Behind a robot's stand, battery terminals and leads lie open on the chassis lid. Enclose them from above and from both sides. Origin: the lid's top, at the middle of the stand's rear face; y to the rear.

The stand offers a rail's face between z 245 and 275. A separate flat sheet, 1.5 thick, will close the rear, with its outer face at y 272. The largest unit reaches x −179. Leads run up to z 185 as far back as y 155.

A mast 100 square stands against the stand, from y 0 to 100. A 60 × 40 cable duct on its back starts at z 200 and goes on up. Other leads rise at x 120, y 145, and need an opening of 60 × 30. The lid has M4 threads at x ±193, y 125 and 245. From x 190 outward, a rack's post and its foot stand on the lid between y 25 and 85. The rack's sheet cover will end 0.5 above the hood, and comes off first.

The hood must come off to the rear with the mast in place. Make ten a year.

This is a cover without load, so I cut it from 1.5 mm 5052 by laser and bend it into a hat: a top, two sides and two feet. There is no tool to pay for. The rear sheet is welded on before painting.

It is 364 wide. That leaves 361 inside, and 1.5 mm beside the largest unit. The top starts at z 247, 2.7 behind the rail's face, and falls by 15° to the rear. Above the last high leads it still stands at about 206.

A notch from the front edge, 102 wide and then 62, passes mast and duct with 1 mm to each side, so the hood lifts and then slides off backward. The leads get their own window. It is closed all round, so before the hood comes off they must be unplugged above it and drawn down through it. The feet are 18 wide and 150 long, with two screws each. Elsewhere the sides end 3.5 above the lid. Their front edges lie 1.5 behind the stand's face. The hood's front end is square to the slope, so below the bends it comes 1.2 further forward than on top. If the top itself started at 1.5, the sides would lie only 0.3 behind the stand, and a welded stand can be further out than that.

The part in build123d (millimetres):

```python
"""Hood. y runs to the rear from the stand's middle, so the stand's rear face is at 220; z is the height above the ground, so the lid's top is at 420."""

import math
from collections import namedtuple
from build123d import *

CLEAR = {2: 2.4, 2.5: 2.9, 3: 3.4, 4: 4.5, 5: 5.5, 6: 6.6, 8: 9}
DOWN = (0, 0, -1)
DECK = (400, 440)
MAST = 100
SHELF_X = 120
SHEET = 1.5
SHEET_GAP = 0.5
HOOD, HOOD_SLOPE = (364, 492, 668), 15  # width, y of its back, and z at which its top's slope would meet the stand's rear face
HOOD_FOOT = (18, 330, 480)
HOOD_SCREWS = (345, 465)
HOOD_WINDOW = (SHELF_X, 365)
DUCT = (60, 40, 1.5, 620, 810)  # on the mast's back: wide, deep, wall, from and to
LID_Z = 420
WINDOW = (60, 30, 10)
Drilled = namedtuple("Drilled", "at along d depth tap tap_depth pitch sink reamed", defaults=(0, 0, 0, 0, False))


def clear(at, along, m, deep, sunk=0):
    """A clearance hole; sunk is the size of a countersunk head."""
    return Drilled(at, along, CLEAR[m], deep, sink=round(sunk * m + 0.3, 1) if sunk else 0)


def drill(holes):
    """Cuts drilled, tapped and countersunk holes into the part that is being built."""
    tools = []
    for h in holes:
        above = Plane(Vector(h.at) - Vector(h.along) * 0.5, z_dir=h.along)
        tool = Solid.make_cylinder(h.d / 2, h.depth + 0.5, above)
        if h.tap:
            tool = tool.fuse(Solid.make_cylinder(h.tap / 2, h.tap_depth + 0.5, above))
        if h.sink:
            tool = tool.fuse(Solid.make_cone(h.sink / 2 + 0.5, h.d / 2, (h.sink - h.d) / 2 + 0.5, above))
        tools.append(tool)
    add(tools, mode=Mode.SUBTRACT)


def outline(points, plane=Plane.XZ):
    """A sketch through (u, v) or (u, v, edge): a positive edge is a chamfer, a negative one a radius."""
    with BuildSketch(plane) as sketch:
        turning = sum(a[0] * b[1] - a[1] * b[0] for a, b in zip(points, [*points[1:], points[0]]))
        Polygon(*[p[:2] for p in points][::1 if turning > 0 else -1], align=None)
        for u, v, edge in (p for p in points if len(p) > 2):
            corner = vertices().sort_by_distance((u, v, 0))[0]
            chamfer(corner, edge) if edge > 0 else fillet(corner, -edge)
    return sketch.sketch


def hood_holes():
    return [clear((side * (HOOD[0] / 2 + HOOD_FOOT[0] - 7), y, LID_Z + SHEET), DOWN, 4, SHEET) for side in (1, -1) for y in HOOD_SCREWS]


def hood_top(x=0, y=DECK[1] / 2 + SHEET + 3 * SHEET * math.sin(math.radians(HOOD_SLOPE))):
    """The hood's sloping top above a place on the lid; without one, at its front edge, so far back that the sides below the bends clear the stand by SHEET."""
    return Pos(x, y, HOOD[2] - (y - DECK[1] / 2) * math.tan(math.radians(HOOD_SLOPE))) * Rot(-HOOD_SLOPE, 0, 0)


def hood_top_cuts():
    """The notch round mast and duct, and the leads' window, from the top's front edge."""
    back, spot = DECK[1] / 2 + MAST, lambda x, y: tuple(point(hood_top().inverse() * hood_top(x, y))[:2])
    with BuildSketch() as cuts:
        for wide, end in ((MAST, back), (DUCT[0], back + DUCT[1])):
            with Locations(spot(0, end + 1)):
                Rectangle(wide + 2, 2 * MAST, align=(Align.CENTER, Align.MAX))
        with Locations(spot(*HOOD_WINDOW)):
            RectangleRounded(*WINDOW)
    return cuts.sketch


def hood_side():
    """y and z of a side's corners, from its bend down."""
    back, low = HOOD[1] - SHEET, LID_Z + 2 * SHEET + SHEET_GAP
    (_, y0, z0), (_, y1, z1) = ((end * Pos(0, 0, -3 * SHEET)).position for end in (hood_top(), hood_top(0, back)))
    return [(y0, z0), (y1, z1), (back, z1 - 2 * SHEET), (back, low), (y0, low)]


def point(place, p=(0, 0, 0)):
    return [round(v, 4) for v in (place * Pos(*p)).position]


(foot, start, end), t, side, x = HOOD_FOOT, SHEET, hood_side(), HOOD[0] / 2
low = side[-1][1]
with BuildPart() as hood:
    extrude(outline([(0, 0), (x, 0, -2 * t), (x, -3 * t), (x - t, -3 * t), (x - t, -t, -t), (0, -t)], Plane(hood_top() * Plane.XZ.location)), -math.dist(*side[:2]))
    extrude(outline(side, Plane.YZ.offset(x)), -t)
    extrude(outline([(x - t, low), (x - t, LID_Z, -2 * t), (x + foot, LID_Z), (x + foot, LID_Z + t), (x, LID_Z + t, -t), (x, low)], Plane.XZ.offset(-start)), start - end)
    mirror(about=Plane.YZ)
    extrude(hood_top() * hood_top_cuts(), -t, mode=Mode.SUBTRACT)
    drill(hood_holes())

result = hood.part
```
